- A robot's head nods 15° up and 10° down and turns 45° each way, close above its shoulders. A finger in that gap must not be hurt. This part forms the front half of the head's rounded underside.
- Above it is the head's hard floor, 20 below the nod axis at the middle and rising 1.2° to the front.
- Its outside continues the head's skin, which would reach about 20 below that floor.
- The shoulders lie about 19 below the skin, closing to about 8 at the ends of the nod. The hard floor itself stays 25 clear.
- The neck is a ball of 75 radius about the nod axis. The part must not rub on it.
- It is seen and touched by the public, and wiped clean. 150 a year.

Only the hard floor is safe by distance, so whatever rounds off the chin has to give way. I mould it in soft polyurethane foam, coloured through, with its own closed skin that can be wiped.

A solid block would have to be crushed between finger and floor. The pad is instead an open bowl with a wall 8 thick, a little less where its bottom is flat. Up to 12 mm of air lies above it, so the wall folds upward over a finger and lets it out again. Only its upper rim is bonded to the head, which leaves the bowl free to fold.

The outside follows the head's skin, and the bottom is cut flat 18.5 below the floor. Round the neck it is cut to a ball of 78 radius about the nod axis. That keeps 3 mm of gap at every angle of nod and turn.

The model, in CadQuery:

```python
"""Chin pad. Heights in the code count from the ground, with the nod axis at 1200. The finished pad is moved: its origin lies on the hard floor, 20 below the nod axis, z is square to that floor and the front is -y."""

import math
import cadquery as cq

BOND = 0.2  # half of it is left for glue between the pad's rim and the hard floor
SEAM = 0.8  # the front and the rear half of the underside each stop a quarter of it short of the middle, so they lie 0.4 apart
FRONT, REAR = -1, 1
HEAD_MID = [(-171, 1155), (-139, 1251), (-80, 1383), (-35, 1494), (70, 1472), (137, 1340), (153, 1180), (52, 1148), (-72, 1153)]
HEAD_CHEEK = [(-171, 1181), (-143, 1257), (-82, 1362), (-29, 1460), (48, 1442), (108, 1319), (116, 1197), (42, 1166), (-68, 1172)]
HEAD_EAR = [(-122, 1203), (-113, 1256), (-69, 1330), (-22, 1383), (36, 1372), (58, 1291), (62, 1210), (10, 1196), (-56, 1199)]
HEAD_X = (92, 185, 196)  # where those three sections pull
NOD_Z = 1200
JAW_Z = 1180
JAW_RISE = {FRONT: 1.2, REAR: 6}
JAW_PAD_T, JAW_PAD_H, JAW_GAP = 8, 18.5, 3  # the pad is flat next to the neck
SHROUD_R = 75


def loop(points, u):
    """The closed cubic B-spline of the control points, u from 0 to 1."""
    k, t = divmod(u % 1 * len(points), 1)
    weights = ((1 - t) ** 3, 3 * t ** 3 - 6 * t * t + 4, -3 * t ** 3 + 3 * t * t + 3 * t + 1, t ** 3)
    return [sum(w * points[(int(k) + i - 1) % len(points)][c] for i, w in enumerate(weights)) / 6 for c in (0, 1)]


def head_skin(u, v):
    """u runs round from the chin under the jaw, v from the right ear to the left."""
    rows = list(zip(HEAD_X, (HEAD_MID, HEAD_CHEEK, HEAD_EAR)))
    rows = [(-x, points) for x, points in rows[::-1]] + rows
    return sum((cq.Vector(x, *loop(points, -u)) * (math.comb(5, i) * v ** i * (1 - v) ** (5 - i)) for i, (x, points) in enumerate(rows)), cq.Vector())


def outward(skin, u, v, e=1e-4):
    return (skin(u + e, v) - skin(u - e, v)).normalized().cross((skin(u, v + e) - skin(u, v - e)).normalized()).normalized()


def closed(points):
    return cq.Wire.assembleEdges([cq.Edge.makeSpline(points, periodic=True, parameters=list(range(len(points) + 1)))])


def lofted(skin, depth, around, along, axis, seam=0.0):
    """The solid that lies depth under a skin. Its two end sections are flat, square to the axis."""
    wires, axis = [], cq.Vector(axis)
    for j in range(along + 1):
        v = j / along
        turns = [seam + i / around for i in range(around)]
        points = [skin(u, v) - outward(skin, u, v) * depth if depth else skin(u, v) for u in turns]
        if j in (0, along):
            level = sum(p.dot(axis) for p in points) / around
            ways = [(skin(u, v + 1e-4) - skin(u, v - 1e-4)).normalized() for u in turns]
            points = [p + w * ((level - p.dot(axis)) / w.dot(axis)) for p, w in zip(points, ways)]
        wires.append(closed(points))
    return cq.Solid.makeLoft(wires)


def head_body(depth, face):
    return lofted(head_skin, depth, 36, 20, (1, 0, 0), 5 / 12 if face == FRONT else -1 / 6)


face = FRONT
jaw = cq.Location((0, 0, JAW_Z), (1, 0, 0), face * JAW_RISE[face])

# the room for the pad: a layer under the hard floor, on one side of the seam
half = cq.Workplane("XY").box(500, 250, 500).translate((0, face * (SEAM / 4 + 125), JAW_Z))
room = (
    cq.Workplane(cq.Plane(jaw))
    .workplane(offset=-JAW_PAD_H)
    .rect(500, 500)
    .extrude(JAW_PAD_H - BOND / 2)
    .intersect(half)
)

pad = (
    room.intersect(cq.Workplane(obj=head_body(0, face)))
    .cut(cq.Workplane(obj=head_body(JAW_PAD_T, face)))
    .cut(cq.Workplane("XY").sphere(SHROUD_R + JAW_GAP).translate((0, 0, NOD_Z)))
)

result = cq.Workplane(obj=pad.solids().val().moved(jaw.inverse))
```
